Lower body of a live tool holder for a lathe turret; it carries the cross spindle. Datum: spindle centre, x across, y along the spindle, z up to the turret's face at z = 70. Sizes in mm.

- Flange on top at z = 45: spigot 64 × 13; M6 screws 7 deep at (39.5,11), (39.5,43.5), their opposite points, (10,43.5), (4.5,-43.5), (32,-25.5); 6 mm dowel 8 deep at (24,42).
- Pinion, 54 across, reaches down to z = 17.5.
- Spindle enters from +y: gear 54 across, collars 50.
- Bearings 45 × 68 × 15, from y = ±48 to ±63.
- Covers at y = ±69: spigot 68 × 4, M6 screws 9.5 deep on 52 (x) × 61 (z).
- M12 × 110 bolts at (-36.5,38.5), (-36.5,-26.5) and opposite points, 20 into the turret.
- Cutter load 2 kN sideways at y = 125; thrust 3 kN.
- Grease renewable from outside.
- Width at most 105; 200 a year.

The bearing seats must stay in line under the cutter load, so the head is one block of pre-hardened 42CrMo4, 94 × 138 × 83 mm. It is milled on six sides, its seats and joint face are ground, and it is nickel plated against coolant.

The bore is 55 mm from the +y end, which lets the 54 mm gear in. From the other end it is 51 mm: the collars pass, but the near bearing's cone catches there and is stripped when the spindle is pressed out. A 56 mm room from above clears the pinion by 1 mm all round.

The M12 bolts are 110 long with 20 in the turret, so their heads seat at z = -20, on steps cut 20 mm into each side and open below. Between the bolts the body is waisted to 62 mm. That removes about 0.5 kg and leaves 3 mm of wall beside the pinion room. The flange's threads are 9 mm deep and end above the bearing rooms. A grease port, M10 × 1, opens on the underside.

CAD program (CadQuery, mm):

```python
"""Head."""

import cadquery as cq

CENTRE_HEIGHT = 70  # mounting face to spindle axis
AXIS_Z = 38  # spindle axis above the head's underside
SPINDLE_BEARING = (45, 68, 15, 12, 5.2, 27, 12)  # 32909, C 34 kN; n x dm is 340,000, for a high-speed grease
WIDTH = 94
FLANGE_T = 25
BOLT_D, BOLT_ROWS, BOLT_PITCH, BOLT_STAGGER = 13, 73, 65, 12
BOLTS = [(s * BOLT_ROWS / 2, (e * BOLT_PITCH - s * BOLT_STAGGER) / 2) for s in (-1, 1) for e in (-1, 1)]
SCREWS = [(s * 39.5, s * y) for s in (-1, 1) for y in (11, 43.5)] + [(10, 43.5), (4.5, -43.5), (32, -25.5)]
SPIGOT_D = 64
SPIGOT_L = 13
DOWEL_AT, DOWEL_D, DOWEL_L = (24, 42), 6, 16
DOWEL_HOLE = DOWEL_L / 2 + 2
HEAD_L, HEAD_CHAMFER = 138, 7
HEAD_TOP = CENTRE_HEIGHT - FLANGE_T
GEAR_BORE, NEAR_BORE = 55, 51  # the gear passes the first; the second strips the near cone when the spindle is pressed out
SEAT_Y, CAGE_ROOM, CAGE_Y = 50, 66, 47
PINION_ROOM, PINION_FLOOR = 56, 14
CHANNEL_W, BOLT_SEAT = 19, -20  # the heads of the M12 x 110 mounting bolts lie beside the lower part of the gear room
CHANNEL_L = BOLT_PITCH + BOLT_STAGGER + CHANNEL_W
WAIST, WAIST_L, WAIST_TOP, WAIST_R = 62, 46, 25, 10.5
HEAD_TAP, COVER_TAP = 9, 12  # the flange's screws end above the spindle bearings' rooms
GREASE_Y = 14
GREASE_D = 10
COVER_PITCH = (52, 61)
COVER_SCREWS = [(s * COVER_PITCH[0] / 2, e * COVER_PITCH[1] / 2) for s in (-1, 1) for e in (-1, 1)]


def turned(*corners):
    """A piece turned about the z axis, from the (diameter, z) corners of its half section."""
    return (
        cq.Workplane("XZ")
        .polyline([(d / 2, z) for d, z in corners])
        .close()
        .revolve(360, (0, 0, 0), (0, 1, 0))
    )


def drilled(d, depth):
    """A blind hole down from z = 0 that ends in the drill's point."""
    return turned((0, 0), (d, 0), (d, -depth), (0, -depth - 0.18 * d))


def tapped(d, pitch, depth):
    """A blind thread down from z = 0, with its core hole two pitches deeper."""
    core, end = d - pitch, depth + 2 * pitch
    return turned((0, 0), (d, 0), (d, -depth), (core, -depth), (core, -end), (0, -end - 0.18 * core))


def placed(tool, plane, points=((0, 0),)):
    """Copies of a tool at points of a plane."""
    return cq.Workplane(plane).pushPoints(points).eachpoint(lambda loc: tool.val().moved(loc), True)


head = (
    cq.Workplane("XY", origin=(0, 0, -AXIS_Z))
    .box(WIDTH, HEAD_L, AXIS_Z + HEAD_TOP, centered=(True, True, False))
    .edges("|Z")
    .chamfer(HEAD_CHAMFER)
)

# chamfers over the ends
head = head.cut(
    cq.Workplane("YZ")
    .pushPoints([(s * HEAD_L / 2, HEAD_TOP) for s in (-1, 1)])
    .polygon(4, 2 * HEAD_CHAMFER)
    .extrude(WIDTH, both=True)
)

# chamfers along the underside
head = head.cut(
    cq.Workplane("XZ")
    .pushPoints([(s * WIDTH / 2, -AXIS_Z) for s in (-1, 1)])
    .polygon(4, 2 * HEAD_CHAMFER)
    .extrude(HEAD_L, both=True)
)

# room for the bolts' heads
channel = (
    cq.Workplane("XY")
    .box(WIDTH, CHANNEL_L, AXIS_Z + BOLT_SEAT, centered=(True, True, False))
    .edges("|Z")
    .fillet(CHANNEL_W / 2)
)
for s in (-1, 1):
    head = head.cut(channel.translate((s * (BOLT_ROWS - CHANNEL_W + WIDTH) / 2, 0, -AXIS_Z)))

# waist
waist = cq.Workplane("XY").box(WIDTH, WAIST_L, 2 * (AXIS_Z + WAIST_TOP)).edges("|X").fillet(WAIST_R)
for s in (-1, 1):
    head = head.cut(waist.translate((s * (WAIST + WIDTH) / 2, -s * BOLT_STAGGER / 2, -AXIS_Z)))

# spindle bearings' rooms and the covers' screws
for s, bore in ((-1, NEAR_BORE), (1, GEAR_BORE)):
    end = cq.Plane(origin=(0, s * HEAD_L / 2, 0), xDir=(1, 0, 0), normal=(0, s, 0))
    room = turned(
        (0, 0),
        (SPINDLE_BEARING[1] + 2, 0),
        (SPINDLE_BEARING[1], -1),
        (SPINDLE_BEARING[1], SEAT_Y - HEAD_L / 2),
        (CAGE_ROOM, SEAT_Y - HEAD_L / 2),
        (CAGE_ROOM, CAGE_Y - HEAD_L / 2),
        (bore, CAGE_Y - HEAD_L / 2),
        (bore, -HEAD_L / 2),
        (0, -HEAD_L / 2),
    )
    head = head.cut(placed(room, end))
    head = head.cut(placed(tapped(6, 1, COVER_TAP), end, COVER_SCREWS))

# spigot's seat and pinion's room
top = cq.Plane(origin=(0, 0, HEAD_TOP), xDir=(1, 0, 0), normal=(0, 0, 1))
pinion_room = turned(
    (0, 0),
    (SPIGOT_D + 2, 0),
    (SPIGOT_D, -1),
    (SPIGOT_D, -SPIGOT_L - 1),
    (PINION_ROOM, -SPIGOT_L - 1),
    (PINION_ROOM, PINION_FLOOR - HEAD_TOP),
    (0, PINION_FLOOR - HEAD_TOP),
)
head = head.cut(placed(pinion_room, top))

head = head.cut(cq.Workplane(top).pushPoints(BOLTS).circle(BOLT_D / 2).extrude(BOLT_SEAT - HEAD_TOP))
head = head.cut(placed(tapped(6, 1, HEAD_TAP), top, SCREWS))
head = head.cut(placed(drilled(DOWEL_D, DOWEL_HOLE), top, [DOWEL_AT]))

# grease port
head = head.cut(
    cq.Workplane("XY", origin=(0, GREASE_Y, -AXIS_Z)).circle(GREASE_D / 2).extrude(AXIS_Z / 2)
)

result = head
```
